A drone propeller has two folding blades held between two identical plates, one above and one below. Design the plate.

Everything is centred on the motor shaft, 12 mm across. It stands 3 mm out of the motor's top face, so it locates the lower plate only; the blades' two screws line up the upper plate with it. Four M4 screws on a 25 mm circle clamp the pair to the motor. Each blade swings on an 8 mm shoulder screw 48 mm from the shaft. Its root is 34 mm wide, round about the pivot, with straight flanks further out. With its washers it needs 16.2 mm between the plates.

At 4,100 rpm each blade pulls outward with 3.9 kN, shared by the two plates. The motor's torque peaks at 8 N m. Blades must fold about 90° either way and then stop without touching the screws. The hub is soaked with spray every day, and balance matters, so copies must weigh the same. Yearly need: 24,000.

The pull decides the section. Each plate takes 1.95 kN, and the two blades' pulls cancel through it. At the pivot a 4.4 mm plate leaves about 88 mm² beside the bore, or 22 MPa, which suits A380. Die casting repeats the weight closely; only the two pivot bores are reamed, to 8.04 mm.

A raised frame on the inner face is 8.1 mm high, half of the 16.2 mm gap. Two plates placed face to face therefore set the gap themselves, and the M4 screws clamp metal on metal through four bosses inside the frame.

The frame ends 30.5 mm from the shaft, 0.5 mm short of the round blade root. A blade turns freely until its straight flank meets the frame's end, which is the folding stop.

The plate is 122 mm long and tapers outward. A 12.1 mm hole centres the lower plate on the shaft; in the upper plate the same hole stays open. Paint protects the plate, but this hole, the pivot bores and all clamped faces are masked, as the shaft has no more than 0.05 mm of play a side.

Face to face, the two frames enclose about 16 ml. With a closed floor, spray that runs in through the upper plate's open hole would stay there, where it attacks the metal and its residue upsets the balance. Two cast 4 mm holes therefore drain the floor inside the frame, on the long axis, 24 mm to either side of the shaft's centre. The floor keeps over 130 mm² there, more than at the pivot.

CAD program (FreeCAD, mm):

```python
"""Blade holder. Two of these, face to face, hold the blades; the ends of the raised frame stop them when folded."""

import math
import FreeCAD as App
import Part
from FreeCAD import Vector

DIE_DRAFT = 2
CLEAR = {3: 3.4, 4: 4.5, 5: 5.5, 6: 6.6}  # clearance holes
WAVE = (8.4, 16, 0.5, 1)  # curved spring washer: bore, outside, strip, fitted height
BEARING = (12, 28, 8)
PROP_BOLT_R = 12.5
BLADE_PIVOT = 48
BLADE_BOLT = 8
EYE_R = 17
EYE_T = 12
WASHER = 1.6
HOLDER_T = 4.4
HOLDER_GAP = EYE_T + 2 * WASHER + WAVE[3]
DRAIN_X, DRAIN_D = 24, 4


def tan(degrees):
    return math.tan(math.radians(degrees))


def whole(half):
    """A symmetric outline, anticlockwise, from its right half."""
    return [*half, *[(-x, y) for x, y in reversed(half)]]


def rounded_wire(outline, radius, z, inset=0):
    """An anticlockwise convex outline with round corners, drawn at z and moved inwards by inset."""
    points = [Vector(x, y, z) for x, y in outline]
    r = radius - inset
    arcs = []
    for i, corner in enumerate(points):
        a = corner - points[i - 1]
        b = points (i + 1) if False else points[(i + 1) % len(points)] - corner
        n1 = Vector(-a.y, a.x, 0).normalize()
        n2 = Vector(-b.y, b.x, 0).normalize()
        middle = n1 + n2
        center = corner + middle * (radius / (1 + n1.dot(n2)))
        middle.normalize()
        arcs.append((center - n1 * r, center - middle * r, center - n2 * r))
    edges = []
    for i, arc in enumerate(arcs):
        edges.append(Part.Arc(*arc).toShape())
        edges.append(Part.makeLine(arc[2], arcs[(i + 1) % len(arcs)][0]))
    return Part.Wire(edges)


def drafted(outline, radius, start, end, draft):
    """A drafted solid with round corners that has its full size at start."""
    inset = abs(end - start) * tan(draft)
    return Part.makeLoft([rounded_wire(outline, radius, start), rounded_wire(outline, radius, end, inset)], True, True)


def post(d, start, end, draft):
    """A round boss or core pin, d across at its free end."""
    height = abs(end - start)
    return Part.makeCone(d / 2 + height * tan(draft), d / 2, height, Vector(0, 0, start), Vector(0, 0, end - start))


def rounded_block(x, width, start, end, radius, inset=0, draft=DIE_DRAFT):
    """A drafted block with round corners that has its full size at start."""
    x1, x2 = x[0] + inset, x[1] - inset
    y = width / 2 - inset
    return drafted([(x1, -y), (x2, -y), (x2, y), (x1, y)], radius - inset, start, end, draft)


PROP_BOLTS = [
    Vector(PROP_BOLT_R * math.cos(math.radians(45 + 90 * n)), PROP_BOLT_R * math.sin(math.radians(45 + 90 * n)), 0)
    for n in range(4)
]
HOLDER_STOP = BLADE_PIVOT - EYE_R - 0.5
machined = True

top = HOLDER_T + HOLDER_GAP / 2
plan = whole([(12, -19), (BLADE_PIVOT + 13, -12.5), (BLADE_PIVOT + 13, 12.5), (12, 19)])
holder = drafted(plan, 12, 0, HOLDER_T, 3)
holder = holder.fuse(rounded_block((-HOLDER_STOP, HOLDER_STOP), 29, HOLDER_T, top, 2)).removeSplitter()
holder = holder.cut(rounded_block((-HOLDER_STOP, HOLDER_STOP), 29, top, HOLDER_T, 5, 3, 4))
holder = holder.multiFuse([post(9.5, HOLDER_T, top, 3).translated(p) for p in PROP_BOLTS]).removeSplitter()

holes = [post(BEARING[0] + 0.1, top, 0, 3)]  # pilot on the shaft
holes += [post(CLEAR[4] - 0.1, top, 0, 3).translated(p) for p in PROP_BOLTS]
for x in (DRAIN_X, -DRAIN_X):  # they let out the spray that enters by the upper plate's open pilot
    holes.append(post(DRAIN_D, top, 0, 3).translated(Vector(x, 0, 0)))
if machined:
    for x in (BLADE_PIVOT, -BLADE_PIVOT):
        holes.append(Part.makeCylinder(BLADE_BOLT / 2 + 0.02, top + 2, Vector(x, 0, -1)))
for hole in holes:
    holder = holder.cut(hole)

result = holder.removeSplitter()
Part.show(result)
```
